- Upper half of a 25 g indoor quadcopter: guards the rotors, lets air through and roofs the electronics.
- Datum: craft centre on the floor, z up, nose toward -y. Points repeat in all four quadrants.
- Rotors at (24.5, 21): radius 14.8, z 19.7 to 25.1.
- Lower frame seats at z 18.2: 1.6 mm through-holes at (39.7, 28.6) and (8.1, 15.2); pegs, 1.1 mm across and 2.4 high, at (19.3, 37.2) and (32.5, 6.0).
- Its hoops, radius 19 to z 19.6, have gaps for supports at 17–36° and 98–117.5° from +x, and where rings meet, each with a 3.6 mm wide key up to z 18.2.
- Its body wall ends at z 22; flanks R18.1 about (24.1, 20.1), ends at y 24.1. Beside each seat at (8.1, 15.2) a notch 3.7 mm wide runs through this wall, down to z 18.2.
- Nose: 5.8 mm lens, axis z 21.7, with a 6.9 mm flange behind the wall, its front at y -22.9. Tail: socket 7.5 wide, z 21.7 to 24.2; switch lever sweeps 2.8 wide, up to z 26.1.
- 1.5 m fall: 74 N.
- At most 35 mm high; 200,000 a year.

The shell must be light, open to air and tough in a fall, so it is injection moulded in PP, with 0.8 mm curved walls and a 0.9 mm deck. At 200,000 a year I want a mould without slides. The side windows, the nose arch and the tail openings therefore all run out at the bottom edge, where the frame closes them.

Over each rotor lie three bars each way, 0.75 mm wide at 10.1 mm pitch, which leaves 86% of the area open. Their flanks have 3.5° of draft because each grille is tipped 2.3°: every flank keeps over a degree along the pull. The crossing stands 2.5 mm above the hub; a firm press can still close that gap.

Sixteen bosses stand on the frame's seats, eight with 1.0 mm pilots for 1.4 mm screws and eight with 1.2 mm holes for the pegs. They sit clear of the bars, so that the upper mould half can reach their tops. The tail slot is 3.4 mm wide, 0.3 mm clear of the lever on each side.

CAD program (build123d, mm):

```python
"""Top shell."""

from math import asin, atan2, cos, degrees, hypot, radians, sin, tan
from build123d import *

MOTOR_X, MOTOR_Y = 24.5, 21
RING = (MOTOR_X, MOTOR_Y)
ARM_ANGLE = 42  # grille bars lie along and across this line
TOP_Z, DOME_R, FACET_R = 29.5, 820, 23  # the deck is a shallow dome, and each grille a flat facet of it
CAGE_Z = 17.1  # underside of hoops, posts and nose
EAR_Z = 18.2  # top of the frame's ears: the shell stands here
SEAM_Z = 22  # where the body's halves meet
WALL = 0.8
FLAT = 1.1  # roof and flat walls
DRAFT, RIB_DRAFT = 1, 0.5  # on curved walls, and on ribs and flats
SLOPE, RIB_SLOPE = tan(radians(DRAFT)), tan(radians(RIB_DRAFT))
PLAY = 0.15  # between the two mouldings
RING_R = 19
RING_FROM, RING_TO = -80, 172
BAND_H = 2.2
WINDOWS = [(-53, 17), (36, 98), (117.5, 180)]  # between the posts, at their feet
POST_TAPER, WINDOW_R, WINDOW_EDGE = 2.5, 1.2, 0.2
WEB_X, WEB_Y, WEB_BLEND = 28.8, 3.2, 0.8  # the flat that joins a front ring to a rear one
DECK_T = 0.9
LIP = 0.3  # the deck stands so far over the walls under it
BAR_PITCH, BAR_BLEND, EDGE_R = 10.1, 0.5, 0.25
BAR_W = 0.75  # wide enough to fill
BAR_DRAFT = 3.5  # on the facet, which is tipped 2.3 degrees: every flank keeps a degree or more along the pull
WAIST, WAIST_R = (24.1, 20.1), 18.1  # the hollow flanks
SIDE_X, SIDE_R = 17.4, 1.2
NOSE_Y, NOSE_W = 24.1, 10.6
LIGHT_Z, ARCH_W = 21.7, 6
TAIL_W = 7.7
TAIL_LINTEL = 24.3
LEVER_SLOT_W, LEVER_SLOT_TOP = 3.4, 26.6
BOSS_D = 3
EYE_D = 3.4
EYE_Z = 22.2
EYE_T = 1
EYE_HOLE, EYE_HOLE_H, BOSS_DRAFT = 1.6, 0.5, 1.5
RING_REACH, BODY_REACH = 1.2, 1.4  # from a boss's axis to its wall
LAND_T = 0.5  # land on the wall above each eye
SIDE_BOSS, END_BOSS, WEB_BOSS, BODY_BOSS = 26.5, 107.75, -62, 197
KEY_W = 3.6
PILOT_D = 1
PEG_HOLE = 1.2
LEAD_IN = 0.3
LENS_T = 1.2
LENS_Y = NOSE_Y - LENS_T  # front of the flange
UP = (Align.CENTER, Align.CENTER, Align.MIN)
DOWN = (Align.CENTER, Align.CENTER, Align.MAX)
OUTWARD = (Align.MIN, Align.CENTER)


def polar(radius, angle, centre=RING):
    return centre[0] + radius * cos(radians(angle)), centre[1] + radius * sin(radians(angle))


def ring_boss(angle):
    return Location((*polar(RING_R - WALL - RING_REACH, angle), 0), angle)


RING_BOSSES = [ring_boss(angle) for angle in (SIDE_BOSS, END_BOSS, WEB_BOSS)]
BODY_BOSS_PLACE = Location((*polar(WAIST_R - BODY_REACH, BODY_BOSS, WAIST), 0), BODY_BOSS)
PEGGED = RING_BOSSES[1:]


def facet(depth=0.0):
    """Tips the plan into the plane that lies depth under the grille's top."""
    reach, bearing = hypot(*RING), degrees(atan2(MOTOR_Y, MOTOR_X))
    centre = Location((*RING, TOP_Z - (reach ** 2 + FACET_R ** 2) / (2 * DOME_R) - depth))
    return centre * Location((0, 0, 0), (-sin(radians(bearing)), cos(radians(bearing)), 0), degrees(asin(reach / DOME_R))) * Location((-MOTOR_X, -MOTOR_Y))


def ball(depth=0.0):
    with BuildPart() as solid:
        with Locations((0, 0, TOP_Z - DOME_R)):
            Sphere(DOME_R - depth, rotation=(0, 90, 0))
        Box(160, 160, 80, mode=Mode.INTERSECT)
    return solid.part


def dome(depth):
    """All that lies more than depth under one quarter of the top surface."""
    with BuildPart() as solid:
        add(ball(depth))
        split(bisect_by=Plane(facet(depth)), keep=Keep.BOTTOM)
    return solid.part


def dome_z(place):
    return (facet() * place).position.Z


def wedge(start, end, reach=30):
    """A slice of the ring's plan between two angles."""
    with BuildSketch() as piece:
        Polygon(RING, *[polar(reach, start + (end - start) * k / 4) for k in range(5)], align=None)
    return piece.sketch


def waist(inset=0.0, side_inset=0.0):
    """The body's plan: a cross with hollow flanks, a little longer than nose and tail."""
    with BuildSketch() as plan:
        Rectangle(2 * (SIDE_X - side_inset), 2 * NOSE_Y + 2)
        with GridLocations(2 * WAIST[0], 2 * WAIST[1], 2, 2):
            Circle(WAIST_R + inset, mode=Mode.SUBTRACT)
        fillet([v for v in plan.vertices() if abs(v.Y) < WAIST[1] / 2], max(SIDE_R - inset, 0.4))
    return plan.sketch


def drafted(plan, wide_z, narrow_z, angle=DRAFT):
    """A plan drawn at wide_z and extruded to narrow_z with the mould's draft."""
    neutral = Plane((0, 0, wide_z), z_dir=(0, 0, narrow_z - wide_z))
    with BuildPart() as solid:
        with BuildSketch(Plane.XY.offset(wide_z)):
            add(plan)
        extrude(amount=narrow_z - wide_z)
        draft(solid.faces().filter_by(Plane.XY, reverse=True), neutral, angle)
    return solid.part


def block(length, width, wide_z, narrow_z):
    with BuildSketch() as plan:
        Rectangle(length, width)
    return drafted(plan.sketch, wide_z, narrow_z, RIB_DRAFT)


def lobe(diameter, reach):
    """A round end on the origin that runs out along +x."""
    with BuildSketch() as plan:
        Circle(diameter / 2)
        Rectangle(diameter, diameter, align=OUTWARD, mode=Mode.SUBTRACT)
        Rectangle(reach, diameter, align=OUTWARD)
    return plan.sketch


def guard(inset=0.0, web_inset=0.0):
    """What lies inside the ring's drafted wall and its web, inset from their outer faces."""
    with BuildPart() as solid:
        with Locations((*RING, CAGE_Z)):
            Cone(RING_R - inset, RING_R - inset - (TOP_Z + 1 - CAGE_Z) * SLOPE, TOP_Z + 1 - CAGE_Z, align=UP, rotation=(0, 0, 180 + ARM_ANGLE))
        with BuildSketch(Plane.XZ):
            foot = WEB_X - web_inset
            Polygon((SIDE_X, CAGE_Z), (foot, CAGE_Z), (foot - (TOP_Z + 1 - CAGE_Z) * RIB_SLOPE, TOP_Z + 1), (SIDE_X, TOP_Z + 1), align=None)
        extrude(amount=-2 * WEB_Y)
        if not inset:
            fillet(solid.edges().sort_by_distance((WEB_X, WEB_Y, SEAM_Z))[0], WEB_BLEND)
    return solid.part


def over_eye(reach):
    """The room above an eye, up to the face of its land."""
    with BuildPart() as room:
        with BuildSketch(Plane.XZ):
            face = reach - LAND_T
            Polygon((-EYE_D, EYE_Z), (face, EYE_Z), (face + (TOP_Z - EYE_Z) * RIB_SLOPE, TOP_Z), (-EYE_D, TOP_Z), align=None)
        extrude(amount=EYE_D, both=True)
    return room.part


def boss(reach, back, top, pegged=False):
    """Boss of the shell with its eye, and the land above it that the mould shuts on; the wall lies toward +x."""
    hole, slope = PEG_HOLE if pegged else PILOT_D, tan(radians(BOSS_DRAFT))
    with BuildPart() as lug:
        add(drafted(lobe(BOSS_D, back - (top - EYE_Z + EYE_T) * slope), EYE_Z - EYE_T, EAR_Z, BOSS_DRAFT))
        add(drafted(lobe(EYE_D + 2 * (top - EYE_Z) * slope, back), top, EYE_Z - EYE_T, BOSS_DRAFT))
        add(over_eye(reach), mode=Mode.SUBTRACT)
        fillet([e for e in lug.edges().filter_by(GeomType.CIRCLE) if e.center().Z < EYE_Z - EYE_T / 2 and e.radius > BOSS_D / 2 + 0.1], 0.15)
        with Locations((0, 0, EAR_Z)):
            Cylinder(hole / 2, EYE_Z - EAR_Z, align=UP, mode=Mode.SUBTRACT)
            Cone(hole / 2 + 0.25, hole / 2, LEAD_IN, align=UP, mode=Mode.SUBTRACT)
        with Locations((0, 0, EYE_Z)):
            Cylinder(EYE_HOLE / 2, EYE_HOLE_H, align=DOWN, mode=Mode.SUBTRACT)
    return lug.part


def grille_openings():
    """The holes between the bars of one side's two grilles."""
    grid = Location(RING, ARM_ANGLE)
    with BuildSketch() as outer:  # beyond the bar nearest to the body
        with Locations(RING):
            Circle(RING_R - WALL - LIP)
        with Locations(grid * Location((-BAR_PITCH, 0))):
            Rectangle(3 * RING_R, 3 * RING_R, align=OUTWARD, mode=Mode.INTERSECT)
    with BuildSketch() as inner:  # along the body's flank, and between the rings
        with Locations(WAIST):
            Circle(WAIST_R - LIP)
        with Locations((SIDE_X + LIP, 0)):
            Rectangle(RING_R, 2 * WEB_Y, align=(Align.MIN, Align.MIN))
        fillet(inner.vertices().sort_by_distance((SIDE_X, WEB_Y, 0))[0], SIDE_R + LIP)
        Rectangle(WEB_X - FLAT - LIP, 3 * RING_R, align=(Align.MIN, Align.MIN), mode=Mode.INTERSECT)
        with Locations(grid * Location((-BAR_PITCH, 0))):
            Rectangle(3 * RING_R, 3 * RING_R, align=OUTWARD, mode=Mode.SUBTRACT)
    with BuildSketch() as holes:
        add([outer.sketch, inner.sketch])
        with Locations(grid):
            with GridLocations(BAR_PITCH, 0, 3, 1):
                Rectangle(BAR_W, 3 * RING_R, mode=Mode.SUBTRACT)
            with GridLocations(0, BAR_PITCH, 1, 3):
                Rectangle(3 * RING_R, BAR_W, mode=Mode.SUBTRACT)
        mirror(about=Plane.XZ)
    with BuildSketch() as blended:
        for hole in holes.faces():
            if hole.area > 2:
                add(Face(hole.outer_wire().offset_2d(-BAR_BLEND).offset_2d(BAR_BLEND)))
    return blended.sketch


def grille_cutter():
    """The openings widen downward, so that the bars leave the core."""
    with BuildPart() as cutter:
        for opening in grille_openings().faces():
            prism = Solid.extrude(opening.moved(Location((0, 0, -DECK_T))), (0, 0, DECK_T + 2 * EDGE_R))
            add(prism.draft(prism.faces().filter_by(Plane.XY, reverse=True), Plane.XY, BAR_DRAFT))
    return facet(EDGE_R) * cutter.part


def quadrant():
    with BuildPart() as corner:
        Box(3 * MOTOR_X, 3 * MOTOR_Y, 4 * TOP_Z, align=(Align.MIN, Align.MIN, Align.CENTER))
    return corner.part


def guard_wall():
    """Band, posts and half the web of one guard."""
    with BuildPart() as windows:
        for start, end in WINDOWS:
            with BuildSketch(Plane.XY.offset(CAGE_Z)):
                add(wedge(start, end))
            extrude(amount=TOP_Z - CAGE_Z, taper=POST_TAPER)
        add(dome(BAND_H), mode=Mode.INTERSECT)
    with BuildPart() as wall:
        add(guard())
        add(guard(WALL, FLAT), mode=Mode.SUBTRACT)
        with BuildSketch():
            add(wedge(RING_FROM, RING_TO))
            with Locations((WEB_X - 2 * WALL, 0)):
                Rectangle(4 * WALL, 2 * WEB_Y, align=(Align.MIN, Align.MIN))
        extrude(amount=2 * TOP_Z, mode=Mode.INTERSECT)
        add(windows.part, mode=Mode.SUBTRACT)
        fillet([e for e in wall.edges() if e.length < 1.5 * WALL and SEAM_Z < e.center().Z < TOP_Z and e.center().X > NOSE_W], WINDOW_R)
        with Locations(*RING_BOSSES):  # notches for the frame's keys
            Box(4 * RING_REACH, KEY_W + 2 * PLAY, EAR_Z, align=UP, mode=Mode.SUBTRACT)
        outside = wall.faces().filter_by(GeomType.CONE).sort_by(SortBy.AREA)[-1]
        fillet([e for e in outside.edges() if EAR_Z + 1 < e.center().Z < TOP_Z - BAND_H and e.center().Y > WEB_Y], WINDOW_EDGE)
    return wall.part


def shell_outside():
    """A quarter of what lies inside the shell's outer faces, from the posts' feet upward."""
    with BuildPart() as solid:
        add([guard(), block(2 * MOTOR_X, 2 * NOSE_Y, CAGE_Z, TOP_Z + 1)])
        add(quadrant(), mode=Mode.INTERSECT)
    return solid.part


def shell_deck():
    """A quarter of the deck, with one grille."""
    with BuildPart() as deck:
        add(shell_outside())
        split(bisect_by=Plane(facet()), keep=Keep.BOTTOM)
        add(dome(DECK_T), mode=Mode.SUBTRACT)
        add(grille_cutter(), mode=Mode.SUBTRACT)
        top = deck.faces().filter_by(Plane(facet())).sort_by(Axis.Z)[-1]
        fillet([e for e in top.edges() if min(e.center().X, e.center().Y) > 0.01], EDGE_R)
        add(ball(), mode=Mode.INTERSECT)
    return deck.part


def shell_body():
    """A quarter of the body's upper wall, with its half of the nose or tail plate."""
    with BuildPart() as room:
        add(drafted(waist(WALL, FLAT), CAGE_Z, TOP_Z + 1))
        add(block(4 * SIDE_X, 2 * (NOSE_Y - FLAT), CAGE_Z, TOP_Z + 1), mode=Mode.INTERSECT)
        add(dome(FLAT), mode=Mode.INTERSECT)
    with BuildPart() as body:
        add(drafted(waist(), TOP_Z + 1, SEAM_Z))
        with Locations((0, NOSE_Y, 0)):
            add(block(NOSE_W, 3 * FLAT, SEAM_Z, CAGE_Z))
        add(block(4 * SIDE_X, 2 * NOSE_Y, CAGE_Z, TOP_Z + 1), mode=Mode.INTERSECT)
        add(room.part, mode=Mode.SUBTRACT)
        add(quadrant(), mode=Mode.INTERSECT)
    return body.part


with BuildPart() as quarter:
    add([guard_wall(), shell_body()])
    add(dome(DECK_T), mode=Mode.INTERSECT)
    for place in RING_BOSSES:
        add(place * boss(RING_REACH, RING_REACH + WALL / 2, dome_z(place) - DECK_T / 2, place in PEGGED))
    add(BODY_BOSS_PLACE * boss(BODY_REACH, BODY_REACH + WALL - PLAY / 2, dome_z(BODY_BOSS_PLACE) - DECK_T / 2))
    add(shell_deck())
with BuildPart() as arches:
    with BuildSketch(Plane.XZ.offset(LENS_Y - WALL)):  # over the lens
        with BuildLine():
            spread = ARCH_W / 2 + LIGHT_Z * RIB_SLOPE
            Polyline((-ARCH_W / 2, LIGHT_Z), (-spread, 0), (spread, 0), (ARCH_W / 2, LIGHT_Z))
            CenterArc((0, LIGHT_Z), ARCH_W / 2, 0, 180)
        make_face()
    extrude(amount=3 * FLAT)
    for width, top in ((TAIL_W, TAIL_LINTEL), (LEVER_SLOT_W, LEVER_SLOT_TOP)):
        with BuildSketch(Plane.XZ.offset(WALL - LENS_Y)) as tail:
            Trapezoid(width + 2 * top * RIB_SLOPE, top, 90 - RIB_DRAFT, align=(Align.CENTER, Align.MIN))
            fillet(tail.vertices().group_by(Axis.Y)[-1], 0.4)
        extrude(amount=-3 * FLAT)
with BuildPart() as shell:
    add(quarter.part)
    mirror(about=Plane.XZ)
    add(arches.part, mode=Mode.SUBTRACT)
    mirror(about=Plane.YZ)

result = shell.part
```
